- Insulates one slot of a 240 V motor's stator from the coils in it; tested at 1,480 V.
- Slot, measured from the motor's axis: between teeth 7 mm wide at 30° pitch, from 34.4 to 44.2 mm out along their centre lines. The mouth is 3 mm wide, inner corners R0.6, core length 34 mm.
- Each end of the core carries a plastic insulator 3.5 mm thick over the teeth.
- After winding, a flat wedge 9.8 mm wide closes the mouth from inside.
- Wire is wound in through the mouth, then everything is potted in epoxy.
- Hot spots reach 150 °C before the motor trips, and the coil's heat must pass through.
- 30,000 a year.

Heat decides the material: PPSU film bears class F, 155 °C, and folds hot. It is cut on a steel-rule die and folded over a form.

At 0.25 mm it takes little room from the copper and lets heat through, while its strength is far above the test voltage.

The film covers the whole slot. Its two lips turn in under the tooth tips and run to the mouth, so the wound coil doesn't touch the steel. The wedge then laps each lip by (9.8 - 3) / 2 = 3.4 mm.

It is 39 mm long and stands 2.5 mm past the core at each end for creepage, still 1 mm inside the insulators' thickness. The bends have an outer radius of 0.75 mm, which clears the slot's R0.6 corners.

CAD program (build123d, mm):

```python
"""Slot liner. It lines the whole slot; its two lips run under the tooth tips to the mouth."""

from math import cos, radians, sin, tan
from build123d import *

DRAFT = 0.5  # only the default angle of lean(); the liner itself has no draft
SLOTS, SHEETS, SHEET_T = 12, 68, 0.5
TOOTH_W = 7
TOOTH_IN = 34.4
SLOT_BACK = 44.2
SLOT_MOUTH = 3
LINER_T, LINER_PAST, LINER_R = 0.25, 2.5, 0.5  # liner and wedge stand that far past the core, for creepage
CORE_L = SHEETS * SHEET_T
HALF_SLOT = 180 / SLOTS


def polar(r, angle):
    return (r * cos(radians(angle)), r * sin(radians(angle)))


def lean(length, angle=DRAFT):
    return length * tan(radians(angle))


def beside_tooth(out, across):
    """A point given along and across the tooth below a slot, in that slot's frame."""
    c, s = polar(1, HALF_SLOT)
    return (out * c + across * s, across * c - out * s)


def slot_line(inset=0.0):
    """Round one slot about +X, that far off the steel: from the mouth along a tooth's tip and flank to the back, and out again."""
    tip = beside_tooth(TOOTH_IN, TOOTH_W / 2)[0] + inset
    x, y = beside_tooth(SLOT_BACK - inset, TOOTH_W / 2 + inset)
    side = [(tip, -SLOT_MOUTH / 2), (tip, y + lean(x - tip, HALF_SLOT)), (x, y)]
    return [*side, ((SLOT_BACK - inset) / cos(radians(HALF_SLOT)), 0), *[(x, -y) for x, y in side[::-1]]]


with BuildPart() as liner:
    with BuildSketch():
        with BuildLine():
            FilletPolyline(*slot_line(), radius=LINER_R + LINER_T)
            FilletPolyline(*slot_line(LINER_T), radius=LINER_R)
            for k in (0, -1):
                Line(slot_line()[k], slot_line(LINER_T)[k])
        make_face()
    extrude(amount=CORE_L + 2 * LINER_PAST)

result = liner.part
```
